- Stands between a generator's front bearing and the turbine's blade hub, and passes the clamping force and torque between them.
- Datum: front face of the bearing's inner ring, which is 17 mm in the bore and 24.4 mm outside. The rubber seal beside the ring must not be touched.
- Shaft: 16.97 mm plain seat up to 10.65 mm ahead of the datum. The hub, 17 mm bore, needs at least 3 mm of this seat to centre on.
- The fixed housing ends 5.65 mm ahead of the datum; the turning hub must clear it by 1 mm or more.
- A nut clamps the stack with 19 kN. Friction on the end faces must carry 25 N m.
- Supplied loose and fitted by hand outdoors. Rain reaches it. 10,000 a year.

Length is caught between two neighbours. At 7 mm the hub runs 1.35 mm clear of the housing and still has 3.65 mm of plain seat, of which a little goes to the seat's end chamfer. A longer spacer would take centring length from the hub.

The outside is 24 mm, just inside the bearing's inner ring, so the seal stays free. The 17.1 mm bore slides on by hand. On the ring the faces touch over about 174 mm², so 19 kN gives roughly 110 MPa, which stainless 304 bears without yielding. With friction of 0.15 at a mean radius of 10 mm, a face holds about 28 N m, a modest margin over 25.

It is turned and parted from tube, then faced parallel, because a tilted face would make the blades wobble. The outer edges have 0.4 mm chamfers.

CAD program (build123d, mm):

```python
"""Hub spacer."""

from math import radians, tan
from build123d import *

LEAD_IN = 0.4
SPACER_D, SPACER_BORE, SPACER_L = 24, 17.1, 7  # supplied loose: it stands on the inner ring and holds the hub clear of the boss


def round_bar(d, z0, z1, taper=0, blend=0):
    """Diameter d at z0, narrowing by the taper on its way to z1, where its edge may be rounded."""
    end = d - 2 * abs(z1 - z0) * tan(radians(taper))
    with BuildPart() as bar:
        with BuildSketch(Plane.XZ):
            Polygon((0, z0), (d / 2, z0), (end / 2, z1), (0, z1), align=None)
        revolve(axis=Axis.Z)
        if blend:
            fillet(rims(bar, end, z1), blend)
    return bar.part


def rims(part, d, z):
    """The round edges of diameter d at the height z."""
    return part.edges().filter_by(GeomType.CIRCLE).filter_by(lambda e: abs(2 * e.radius - d) < 0.2 and abs(e.arc_center.Z - z) < 0.01)


d = SPACER_D
bore = SPACER_BORE
length = SPACER_L
edge = LEAD_IN

with BuildPart() as ring:
    add(round_bar(d, 0, length))
    if edge:
        chamfer(ring.edges().filter_by(GeomType.CIRCLE), edge)
    Hole(bore / 2)

result = ring.part
```
